A gear motor sits inside a sealed box and drives a shaft out into pool water. We need the piece that carries the motor, closes the box's end and seals the shaft, 12,000 a year. Distances run outward from the motor's face. The motor has a 25 × 2.5 mm pilot, four M4 threads on a 32 mm circle and an 8 mm shaft. The box's end lies in the same plane: a round seat from 45.7 to 53.3 mm across for a 47 × 2.5 O-ring, and screw bosses at (±28, ±19). Two lip seals of 8 × 16 × 7 go on the shaft. A hull wall stands from 15.3 to 19 mm out, with an upright slot 21.3 mm wide, open at the top, into which the unit is lowered, and 5 mm holes 33 mm to each side of the shaft. A screen under the box leaves 34.5 mm below the shaft's axis. The motor's torque reaches 3.2 N m, and the depth is 3 m.

Two leak paths decide the layout: around the motor seat and along the shaft. A groove 1.9 mm deep squeezes the 2.5 mm O-ring by 24% against the box. The four box screws stand outside this ring. The motor's screws have to pass inside it, so their holes leave flat room for sealing washers under the heads.

The plate is 78 × 60 × 4.5 mm in PBT-GF30, which keeps the groove flat and the seal seat round when warm. A central boss, 19 mm long, is bored 15.85 mm to grip the two 16 mm seals one behind the other. Its draft brings it to about 21.1 mm where it enters the hull's slot, so it drops in with little play.

Two posts reach the hull's wall at 15.3 mm and take a screw each. They stand 66 mm apart, so 3.2 N m puts only 48 N on each. The mould parts at the motor's face, and the plate is gated on a short edge.

The part in FreeCAD (millimetres):

```python
"""Drive flange. Its origin lies on the face that the motor is screwed to."""

import math
import FreeCAD as App
import Part
from FreeCAD import Vector

BOTH = (1, -1)
DRAFT = 1
RIB_DRAFT = 0.6
SEAT_DRAFT = 0.55
PILOT = 0.8  # of a thread-forming screw's diameter
CHASSIS_X = 169
CHASSIS_Z = 14
ROOM_X = 164.6
DRIVE_Z = 84
BOX_Z = 54
MOTOR_X = 150
FLANGE_T = 4.5
SHAFT_D = 8
PILOT_D = 25
PILOT_H = 2.5
DRIVE_PCD = 32
RING_BORE = 47
RING_CORD = 2.5
FLANGE_SCREWS = [(28 * s, 19 * t) for s in BOTH for t in BOTH]
MOUNT_Y, MOUNT_X = 33, ROOM_X + (DRIVE_Z - CHASSIS_Z) * math.tan(math.radians(RIB_DRAFT))
SEAL_D = 16
SEAL_BOSS_D = 21
SEAL_SEAT = 15.85


def slope(degrees):
    return math.tan(math.radians(degrees))


def rounded_rectangle(width, depth, radius, z):
    x, y = width / 2 - radius, depth / 2 - radius
    corners = [(x, y, 0), (-x, y, 90), (-x, -y, 180), (x, -y, 270)]
    arcs = [Part.makeCircle(radius, Vector(cx, cy, z), Vector(0, 0, 1), a, a + 90) for cx, cy, a in corners]
    edges = []
    for i, arc in enumerate(arcs):
        edges += [Part.makeLine(arcs[i - 1].Vertexes[-1].Point, arc.Vertexes[0].Point), arc]
    return Part.Wire(edges)


def post(d, height, draft=RIB_DRAFT, x=0, y=0, z=0):
    """A round boss, or a core pin, of diameter d at its foot; a negative height hangs down."""
    direction = Vector(0, 0, 1 if height > 0 else -1)
    return Part.makeCone(d / 2, d / 2 - abs(height) * slope(draft), abs(height), Vector(x, y, z), direction)


def bore(d, depth, x=0, y=0):
    """A plain hole."""
    return Part.makeCylinder(d / 2, depth, Vector(x, y, 0))


def seat(d, depth, x=0, y=0, z=0):
    """A cored hole for a screw or the shaft seals: it has draft, and the diameter d where it grips."""
    return post(d + min(abs(depth), 12) * slope(SEAT_DRAFT), depth, SEAT_DRAFT, x, y, z)


boss, mount, mounts = CHASSIS_X - MOTOR_X, MOUNT_X - MOTOR_X, [(MOUNT_Y * s, 0) for s in BOTH]

width, depth, radius = 78, 2 * (DRIVE_Z - BOX_Z), 12
inset = FLANGE_T * slope(DRAFT)
flange = Part.makeLoft([
    rounded_rectangle(width, depth, radius, 0),
    rounded_rectangle(width - 2 * inset, depth - 2 * inset, radius - inset, FLANGE_T),
], True, True)
posts = [post(SEAL_BOSS_D + 0.4, boss)]
posts += [post(9, mount, x=x, y=y) for x, y in mounts]
flange = flange.multiFuse(posts).removeSplitter()

holes = [seat(4.2 * PILOT, 2 - mount, x, y, mount) for x, y in mounts]
# groove for the O-ring
groove = Part.makeCylinder((RING_BORE + RING_CORD) / 2 + 1.65, 1.9)
holes.append(groove.cut(Part.makeCylinder((RING_BORE + RING_CORD) / 2 - 1.65, 1.9)))
holes.append(bore(PILOT_D + 0.1, PILOT_H + 0.2))
holes.append(bore(SHAFT_D + 1, FLANGE_T))
holes.append(seat(SEAL_SEAT, FLANGE_T - boss, z=boss))
holes.append(Part.makeCone(SEAL_SEAT / 2, SEAL_D / 2 + 0.3, 0.5, Vector(0, 0, boss - 0.5)))
for angle in (45, 135, 225, 315):
    a = math.radians(angle)
    holes.append(bore(4.3, FLANGE_T, DRIVE_PCD / 2 * math.cos(a), DRIVE_PCD / 2 * math.sin(a)))
holes += [bore(3.9, FLANGE_T, x, y) for x, y in FLANGE_SCREWS]
for hole in holes:
    flange = flange.cut(hole)

result = flange.removeSplitter()
Part.show(result)
```
